This arm lets one side of a robot follow the floor. It swings 3.8° each way on a pivot, with a drive wheel ahead and a caster behind.

Datum: inner face x 0, positive outward; y rearward from the wheel's axle; z from the floor.

- Wheel unit at y 0, z 75: a 56 mm pilot enters from outside, a gearhead is clamped inside. Four M5 screws on a 70 circle, at 45°, pass through.
- Pivot tube, 30 outside, at y 120, z 118.
- Caster plate 64 square, top at z 95, centred at x 87, y 278; M6 screws on a 48 square, from below. The caster swivels, and its wheel trails the swivel axis by 30.
- Two rubber buffers, 20 high with M4 studs, end the swing against a shelf whose underside is at z 162.

Stay 25 above the floor. The steady load is 245 N at the wheel and 185 N at the caster; a floor lip can hit the caster with 2 kN. Quantity: 60 a year.

The wheel and pivot need an upright plate, while the caster needs a level one further out. I make both from one 10 mm plate of S355MC: laser-cut, bent once to a 10 mm inside radius, with the pivot tube welded into a 30.2 mm hole.

The caster stands 82 mm outside the plate's middle and twists it, so the neck before the bend is the critical section. It runs from z 28 to z 75, 47 mm deep. With the caster swung outward, its trail adds 30 mm to the lever. The steady load then gives 185 x 112 = 21 N m, or 20,700/(0.29 x 47 x 10²) = 15 MPa of shear. The bend relief above has a 9 mm radius to limit the stress peak. A 2 kN blow gives 224 N m, and the neck then sees 224,000/(0.29 x 47 x 10²) = 164 MPa, below the 205 MPa at which S355MC yields in shear. The bend sees 224,000/(64 x 10²/6) = 210 MPa against 355.

The blow sets both thickness and steel. An 8 mm plate of S235 would see 250 MPa of shear in the neck against 136, and stay twisted; its bend would yield too, at 331 MPa against 235. The 10 mm plate puts the wheel unit's seat 2 mm further out. I therefore ask that unit's designer to turn its flange back 2 mm where it seats, from 8 to 6 mm thick, so that wheel and screws stay in place. The arm still needs a test with the blow.

The caster's holes are tapped in the flange. The buffers screw into the plate's top edge at y 5 and y 190, one on each side of the pivot, so each stops one direction.

The part in build123d (millimetres):

```python
"""Right rocker. Carries the drive wheel ahead of its pivot and the rear caster on its flange. Its inner face is x = 0."""

import math
from build123d import *

SIDES = (-1, 1)  # left and right
CLEAR = {3: 3.4, 4: 4.5, 5: 5.5, 6: 6.6, 8: 9}  # clearance holes, ISO 273
PITCH = {3: 0.5, 4: 0.7, 5: 0.8, 6: 1, 8: 1.25, 12: 1.75, 16: 1.5, 22: 1.5}
PLATE = 10  # S355MC: a 2 kN blow on the caster gives 164 MPa of shear in the neck, against 205
PLATE_R = 10
CASTER_X = 252
CASTER_Y = 278
CASTER_H = 95
CASTER_PLATE = 64
CASTER_PITCH = 48
WHEEL_D = 150
AXLE_Z, ARM_X = WHEEL_D / 2, 165
PIVOT_Y = 120
PIVOT_Z = 118
TUBE_D = 30
BUFFER_SEATS = [(5, 134), (190, 137)]
ROCKER_LOW, ROCKER_RELIEF = 28, (34, 10, 9)  # the neck that the rear caster twists: its lower edge; the bend relief over it, wide, deep and round
FLANGE_PCD = 70
HOUSING_PILOT = 56
HOUSING_FLANGE = 84


def tan(angle):
    return math.tan(math.radians(angle))


def square(pitch):
    return [(a * pitch / 2, b * pitch / 2) for a in SIDES for b in SIDES]


FLANGE_HOLES = square(FLANGE_PCD / math.sqrt(2))


def strip(points, t, r=None):
    """Section of sheet t thick whose middle runs through the points, bent to the inside radius r (t, if left out)."""
    r, points = r or t, [Vector(p) for p in points]
    ways = [(b - a).normalized() for a, b in zip(points, points[1:])]
    lefts = [Vector(-w.Y, w.X) for w in ways]
    mitres = [(a + b) * (t / 2 / (1 + a.dot(b))) for a, b in zip([lefts[0], *lefts], [*lefts, lefts[-1]])]
    with BuildSketch() as section:
        Polygon(*[p - m for p, m in zip(points, mitres)], *[p + m for p, m in zip(points, mitres)][::-1], align=None)
        for p, m, a, b in zip(points[1:], mitres[1:], ways, ways[1:]):
            inward = m if a.cross(b).Z > 0 else -m
            fillet(section.vertices().sort_by_distance(p - inward)[0], r + t)
            fillet(section.vertices().sort_by_distance(p + inward)[0], r)
    return section.sketch


def rounded(corners):
    """Outline through corners (x, y) or (x, y, radius)."""
    with BuildSketch() as outline:
        Polygon(*[c[:2] for c in corners], align=None)
        for x, y, r in (c for c in corners if len(c) == 3):
            fillet(outline.vertices().sort_by_distance((x, y, 0))[0], r)
    return outline.sketch


def turned(profile):
    """A body of revolution about z from corners (diameter, z) or (diameter, z, radius)."""
    with BuildPart() as body:
        with BuildSketch(Plane.XZ):
            add(rounded([(c[0] / 2, *c[1:]) for c in profile]))
        revolve(axis=Axis.Z)
    return body.part


def across(y):
    """The plane of x and z at y; it faces the nose."""
    return Plane.XZ.offset(-y)


def tapped(d, depth):
    """A blind tapped hole below z = 0, drilled three pitches deeper."""
    core, floor = {4: 3.3, 8: 6.8}[d], -depth - 3 * PITCH[d]
    return turned([(0, floor - core / 2 / tan(59)), (core, floor), (core, -depth), (d, -depth), (d, 0), (0, 0)])


heel, tail, bend_z = CASTER_Y - CASTER_PLATE / 2, CASTER_Y + CASTER_PLATE / 2, CASTER_H - PLATE_R
reach, hub, eye = CASTER_X + CASTER_PLATE / 2 - ARM_X, HOUSING_FLANGE / 2 + 2, PIVOT_Z + TUBE_D / 2 + 10
((_, front_z), (rear_y, rear_z)), (wide, deep, root) = BUFFER_SEATS, ROCKER_RELIEF
with BuildPart() as rocker:
    with BuildSketch(Plane.YZ):
        add(rounded([(-hub, AXLE_Z - hub, 30), (-hub, front_z, 30), (PIVOT_Y - 35, front_z, 10), (PIVOT_Y - 18, eye, 10), (PIVOT_Y + 18, eye, 10),
                     (PIVOT_Y + 35, rear_z, 10), (rear_y + 16, rear_z, 8), (heel - wide, bend_z - deep, 20), (heel, bend_z - deep, root), (heel, bend_z), (tail, bend_z),
                     (tail, ROCKER_LOW, 6), (heel - 50, ROCKER_LOW, 30), (PIVOT_Y + 20, PIVOT_Z - 40, 60), (hub - 5, AXLE_Z - hub, 30)][::-1]))
        with Locations((PIVOT_Y, PIVOT_Z)):
            Circle(TUBE_D / 2 + 0.1, mode=Mode.SUBTRACT)
        with Locations((0, AXLE_Z)):
            Circle(HOUSING_PILOT / 2 + 0.15, mode=Mode.SUBTRACT)
            with Locations(*FLANGE_HOLES):
                Circle(CLEAR[5] / 2, mode=Mode.SUBTRACT)
    extrude(amount=PLATE)
    with BuildSketch(across(tail)):
        add(strip([(PLATE / 2, bend_z - 1), (PLATE / 2, CASTER_H + PLATE / 2), (reach, CASTER_H + PLATE / 2)], PLATE, PLATE_R))
    extrude(amount=CASTER_PLATE)
    fillet(rocker.edges().filter_by(Axis.Z).group_by(Axis.X)[-1], 8)
    with Locations((CASTER_X - ARM_X, CASTER_Y, CASTER_H)):
        with Locations(*square(CASTER_PITCH)):
            Hole(6 / 2, 2 * PLATE)
    with Locations(*[(PLATE / 2, y, z) for y, z in BUFFER_SEATS]):
        add(tapped(4, 10), mode=Mode.SUBTRACT)

result = rocker.part
```
